Oil pressure on this piston moves the slide that sets a screw compressor's capacity.

- Cylinder: honed cast iron, 90 mm bore. Distances run from its closed end, where the piston rests when unloaded. Travel: 120 mm, at about 4 mm/s.
- Rod: 24.94 mm across, its end face 37 mm from the datum, with an M12 thread 30 mm deep. It must be held central.
- Return spring: 65 mm outside, 55 mm inside, its last coil 30 mm from the datum. It must not wander sideways.
- Seal: bought PTFE slipper on a rubber ring, for a groove 90 x 82 x 6 mm.
- Load: 9 bar of oil on the closed-end side, 5.7 kN, passed on to the rod.
- Nothing may stand proud of the face that meets the cylinder's end.
- Hot oil and R134a; 120 a year.

The piston has to seal, centre rod and spring, and pass 5.7 kN to the rod. All its features are round, so it is turned in two set-ups from continuous-cast iron bar. Cylinder and piston are both iron and grow alike, so the play stays the same when hot.

At 89.8 mm it has 0.1 mm of play all round; the slipper ring, in a groove 82 mm across and 6 mm wide, does the sealing.

A nose 54 mm across and 12 mm long enters the spring's 55 mm inside and keeps it central. In the nose a 25 mm recess, 5 mm deep, centres the rod. The rod's end bears on about 270 mm²: 5,700 / 270 = 21 MPa.

An M12 screw from the oil side holds the rod. Its 12 mm head lies in a counterbore 17 mm deep, so the 42 mm long piston lands on its own flat face.

CAD program (CadQuery, mm):

```python
"""Slide piston. x runs from the nose's end toward the cylinder's closed end, which lies at x = 42.

PISTON_X and SPRING_X are places in the compressor; only their difference counts here.
"""

import cadquery as cq

SLIDE_D = 90
ROD_D = 25
PISTON_X, PISTON_T, PISTON_PILOT, PISTON_SEAT, PISTON_PLAY, SLIPPER = 327, 42, 5, 25, 0.2, (24, 6, 82)  # the ring's place, width and bore
SPRING_X = 134
SPRING_D = 65
SPRING_WIRE = 5
SPRING_FITTED = 205
PISTON_NOSE, PISTON_HOLES = (SPRING_D - 2 * SPRING_WIRE - 1, SPRING_X + SPRING_FITTED - PISTON_X), (13.5, 20)


def rod_x(d, x0, x1):
    return cq.Workplane("YZ", origin=(x0, 0, 0)).circle(d / 2).extrude(x1 - x0)


(x, wide, groove), r, nose, seat = SLIPPER, (SLIDE_D - PISTON_PLAY) / 2, PISTON_NOSE[0] / 2, PISTON_NOSE[1]
piston = (
    cq.Workplane("XY")
    .polyline([
        (0, 0), (0, nose - 1), (1, nose), (seat, nose), (seat, r - 1), (seat + 1, r),
        (x, r), (x, groove / 2), (x + wide, groove / 2), (x + wide, r),
        (PISTON_T - 1, r), (PISTON_T, r - 1), (PISTON_T, 0),
    ])
    .close()
    .revolve(360, (0, 0, 0), (1, 0, 0))
    .cut(rod_x(PISTON_HOLES[0], 0, PISTON_T))
    .cut(rod_x(ROD_D, 0, PISTON_PILOT))
    .cut(rod_x(PISTON_HOLES[1], PISTON_SEAT, PISTON_T))
)

result = piston
```
